Job: keep a robot's battery in place on its deck, and let a caretaker slide it out at the back.

The battery is a sealed lead block, 181 mm wide, 77 deep, 167 high, 5.5 kg, with its edges rounded to a radius of 3.5 mm. Put the origin on the deck's top face under the battery's centre, with y to the back. The deck has M4 threads at (±60, 47.5) for your part and at (±14, 59.5) for the feet of a separate strap, 3 mm thick and 50 wide, which holds the battery down and closes its back. The strap's feet are to stand on your part, level with the battery's bottom. Frame posts begin 44.5 mm ahead of the centre, and at the sides you have 108 mm.

Braking at 2 m/s² pushes with 11 N. Indoor use; 20 robots a year.

The forces are small, 11 N in braking, so the tray only has to locate the block. I laser-cut it from 3 mm 5052 aluminium, which bends without cracking, and fold up three walls. The corners between them are left open, so nothing needs welding.

The front wall touches the battery and ends 3 mm short of the posts. It is 26 mm high. The side walls are 36 mm high and stand 1.5 mm off the block on each side, which allows for batteries that vary and lets the block slide. There is no back wall, because the battery leaves that way; it is lifted 3 mm to pass over the screw heads.

The floor runs on behind the battery, under the strap's feet, so the strap's two screws clamp the tray as well. Two more M4 screws hold it when the strap is off. A window of 100 x 48 mm in the floor saves weight.

The part in OpenSCAD (millimetres):

```openscad
// Battery tray, drawn where it stands in the robot: the deck's top face is at z = 44 and the battery's centre at x = 0, y = 86.5.

$fn = 96;

SHEET = 3;
BEND_R = 3;
PLATE = 4;
CLEAR_4 = 4.5;  // ISO 273 medium
CHASSIS_Z = 40;
DECK_Z = CHASSIS_Z + PLATE;
BATTERY = [181, 77, 167];
BATTERY_Y = 86.5;
BATTERY_PLAY = 1.5;
TRAY_END = 154;

TRAY_HOLES = [[60, 134], [-60, 134]];
STRAP_FEET = [[14, 146], [-14, 146]];

// inner faces of the bent sheet
side = BATTERY[0] / 2 + BATTERY_PLAY;
floor_z = DECK_Z + SHEET;
front = BATTERY_Y - BATTERY[1] / 2;

eps = 0.01;
past = 20;  // carries a profile beyond its open ends

// A rectangle between limits with round corners.
module pad(low, high, r) {
    offset(r = r)
        translate([low[0] + r, low[1] + r])
            square([high[0] - low[0] - 2 * r, high[1] - low[1] - 2 * r]);
}

// Sheet bent around the space from low to high, trimmed at end, as wide as z0 to z1.
module strip(low, high, end, z0, z1) {
    translate([0, 0, z0])
        linear_extrude(height = z1 - z0)
            intersection() {
                difference() {
                    pad(low - [SHEET, SHEET], high + [SHEET, SHEET], BEND_R + SHEET);
                    pad(low, high, BEND_R);
                }
                translate(low - [SHEET, SHEET])
                    square(end - low + [SHEET, SHEET]);
            }
}

difference() {
    union() {
        // floor and both sides
        rotate([90, 0, 0])
            strip([-side, floor_z], [side, 80 + past], [side + SHEET, 80], -122, -58);
        // floor and front lip
        rotate([90, 0, 90])
            strip([front, floor_z], [TRAY_END + past, 70 + past], [TRAY_END, 70], -72, 72);
    }

    for (p = concat(TRAY_HOLES, STRAP_FEET))
        translate([p[0], p[1], DECK_Z - eps])
            cylinder(d = CLEAR_4, h = SHEET + 2 * eps);

    translate([0, 0, DECK_Z - 1])
        linear_extrude(height = SHEET + 2)
            pad([-50, 68], [50, 116], 8);
}
```
